A flat seal is needed between the cover and the body of a pneumatic gripper, 400 a year, to hold 8 bar in oil mist at 5 to 60 °C. Measured from the cylinder's axis, the cover has a centring ring 67.96 mm across and, round it, a recess 0.8 ±0.03 mm deep and 76.4 mm across, with a 41 mm wide arm that runs out to the 94 mm rim toward 270°; the metal faces close on each other. Two 4 mm air passages cross the joint 39.5 mm out at 249.5 and 290.5°, and between them, 41 mm out at 270°, an M8 bolt passes through 8.4 mm holes. Three more such bolts stand equally far out at 0, 90 and 180°; their holes cut into the recess and begin 36.8 mm from the axis.

Because the metal faces meet, sheet thickness and recess depth alone decide the squeeze. Nitrile sheet of 1 ±0.05 mm gives 13% at worst and 27% at most; ordinary sheet of ±0.2 mm could give none, so each sheet is gauged before cutting. Nitrile also stands the oil. A steel-rule die cuts the whole outline in one stroke and costs little at this volume.

The 67.5 mm bore is stretched over the cover's ring, which centres the gasket and holds it during assembly. The 40.6 mm tab fits the recess's arm with 0.2 mm a side and so sets the angle.

Squeezed rubber has to go somewhere. The outside is cut 73.4 mm across and grows to 73.8 mm when stretched over the ring: 1.3 mm short of the recess's round wall, but 0.1 mm into the holes of the three outer bolts. Squeezed, it bulges farther into them, and the bolts may nick its edge as they go through; over 2 mm of squeezed rubber still seals between the cylinder and each hole. A long window surrounds the bolt at 270°. The air holes are 5.4 mm, so that the bulging edge does not throttle the 4 mm passages.

The part in build123d (millimetres):

```python
"""Cover gasket."""

from math import cos, radians, sin
from build123d import *

BORE_D = 68
FRONT = 270
DRUM_D = 94
BOLT_CIRCLE = 82
BOLT_HOLE = 8.4
RELIEF = 0.2  # between faces that pass without bearing
PORT_SPREAD = 20.5
PORT_A, PORT_B = FRONT + PORT_SPREAD, FRONT - PORT_SPREAD
AIR_R = 39.5
GASKET_H = 1
GASKET_SEAT_W = 41
GASKET_HOLE = 5.4  # the squeezed rubber bulges into these air holes without throttling them
GASKET_TAB_W = GASKET_SEAT_W - 2 * RELIEF  # the seat's walls clock the tab
GASKET_BORE = BORE_D - 0.5  # stretched over the cover's spigot, which centres and holds it
GASKET_D = 73.4
GASKET_WINDOW = (17.4, BOLT_HOLE)
GASKET_SEAT_R = 1.5
GASKET_REACH = DRUM_D / 2 - RELIEF
FAR = 150


def polar(r, angle):
    return r * cos(radians(angle)), r * sin(radians(angle))


AIR_A, AIR_B = polar(AIR_R, PORT_A), polar(AIR_R, PORT_B)


def gasket_outline(d, width, reach, corner):
    """A full disc over the bore, with a tab under the ports that runs out to the radius reach."""
    with BuildSketch() as outline:
        Rectangle(width, FAR, align=(Align.CENTER, Align.MAX))
        Circle(reach, mode=Mode.INTERSECT)
        Circle(d / 2)
        if corner:
            fillet(outline.vertices().filter_by(lambda v: v.Y < 0 and Vector(v).length < DRUM_D / 2 - 1), corner)
    return outline.sketch


outline = gasket_outline(GASKET_D, GASKET_TAB_W, GASKET_REACH, GASKET_SEAT_R)
with BuildPart() as gasket:
    with BuildSketch():
        add(outline)
        Circle(GASKET_BORE / 2, mode=Mode.SUBTRACT)
        with Locations(AIR_A, AIR_B):
            Circle(GASKET_HOLE / 2, mode=Mode.SUBTRACT)
        with Locations(polar(BOLT_CIRCLE / 2, FRONT)):
            SlotOverall(*GASKET_WINDOW, mode=Mode.SUBTRACT)
    extrude(amount=GASKET_H)

result = gasket.part
```
